Each coil of a solenoid valve has two live plug terminals, and this part is one of them. Lengths x run outward along the coil's axis from the valve body's end face, which lies 0.3 mm short of the coil's inner end, heights z from the axis.

- Plug end to EN 175301-803 form A: 6.3 × 0.8 mm, centred at x = 16.5, its tip at z = 42.5
- The resin it stands in ends at z = 31
- A bobbin pocket holds it before moulding: a slot 1.4 × 0.8 mm, from x = 3.95 to 5.35, open at z = 26 and closed at z = 22.6
- The winding's wire end, 0.5 mm thick, comes up beside it at x = 6 and reaches z = 28.5; it is soldered on
- The earthed yoke's top lies at z = 20; keep 2.5 mm away
- 0.6 A at switch-on, 0.175 A after that
- The two terminals face each other, 18 mm apart
- 200,000 a year

The pocket, the wire and the plug all lie in one plane, so the part can stay flat. A single stamping from 0.8 mm strip makes it, with no bend, and the same piece serves on both sides of the coil.

A foot 1.4 mm wide goes 3.4 mm down into the pocket and holds the blade upright for soldering and moulding. From there an arm 2.5 mm high runs across to the plug end. The wire lies against the arm over its full height. The arm's 2 mm² carry 0.6 A at 0.3 A/mm², so heat is no concern.

The foot ends 2.6 mm above the yoke, and the arm is buried under 2.5 mm of resin. The cranked shape also anchors the blade when the plug is pulled off.

Brass C260 conducts well, blanks cleanly and is stiff enough for plugging. Tin makes it solderable and keeps the contact face clean. The tip's corners are rounded to 1 mm to lead into the plug.

The part in FreeCAD (millimetres):

```python
"""Blade."""

import math

import FreeCAD as App
import Part
from FreeCAD import Vector

POLE_FLANGE_T = 2.5
PLUG_AT = 16.5
PEDESTAL_TOP = 31
YOKE_AT = POLE_FLANGE_T
YOKE_BUILD = 2.7
BOBBIN_AT = YOKE_AT + YOKE_BUILD
FLANGE_T = 1
POCKET_L = 3.1
POCKET_TOP = 26
POCKET_X = BOBBIN_AT + FLANGE_T - POCKET_L / 2
BLADE_W = 6.3
BLADE_T = 0.8
BLADE_OUT = 11.5
BLADE_TIP = 1
BLADE_FOOT, BLADE_FOOT_W, BLADE_ARM_TOP = 22.6, 1.4, 28.5
BLADE_TOP = PEDESTAL_TOP + BLADE_OUT


def cornered(corners):
    """A flat outline from (x, z, corner radius) points, square at every corner."""
    points = [Vector(x, 0, z) for x, z, r in corners]
    bends = []
    for i, (x, z, r) in enumerate(corners):
        p = points[i]
        back = (points[i - 1] - p).normalize()
        ahead = (points[(i + 1) % len(points)] - p).normalize()
        middle = p + (back + ahead) * (r * (1 - math.sqrt(0.5)))
        bends.append((p + back * r, middle, p + ahead * r))
    edges = []
    for i, (start, middle, end) in enumerate(bends):
        edges.append(Part.LineSegment(bends[i - 1][2], start).toShape())
        if corners[i][2]:
            edges.append(Part.Arc(start, middle, end).toShape())
    return Part.Face(Part.Wire(edges))


BLADE_OUTLINE = [(POCKET_X - BLADE_FOOT_W / 2, BLADE_FOOT, 0), (POCKET_X + BLADE_FOOT_W / 2, BLADE_FOOT, 0),
                 (POCKET_X + BLADE_FOOT_W / 2, POCKET_TOP, 0), (PLUG_AT + BLADE_W / 2, POCKET_TOP, BLADE_TIP),
                 (PLUG_AT + BLADE_W / 2, BLADE_TOP, BLADE_TIP), (PLUG_AT - BLADE_W / 2, BLADE_TOP, BLADE_TIP),
                 (PLUG_AT - BLADE_W / 2, BLADE_ARM_TOP, BLADE_TIP), (POCKET_X - BLADE_FOOT_W / 2, BLADE_ARM_TOP, BLADE_TIP)]

blade = cornered(BLADE_OUTLINE).translated(Vector(0, BLADE_T / 2, 0)).extrude(Vector(0, -BLADE_T, 0))

result = blade
Part.show(result)
```
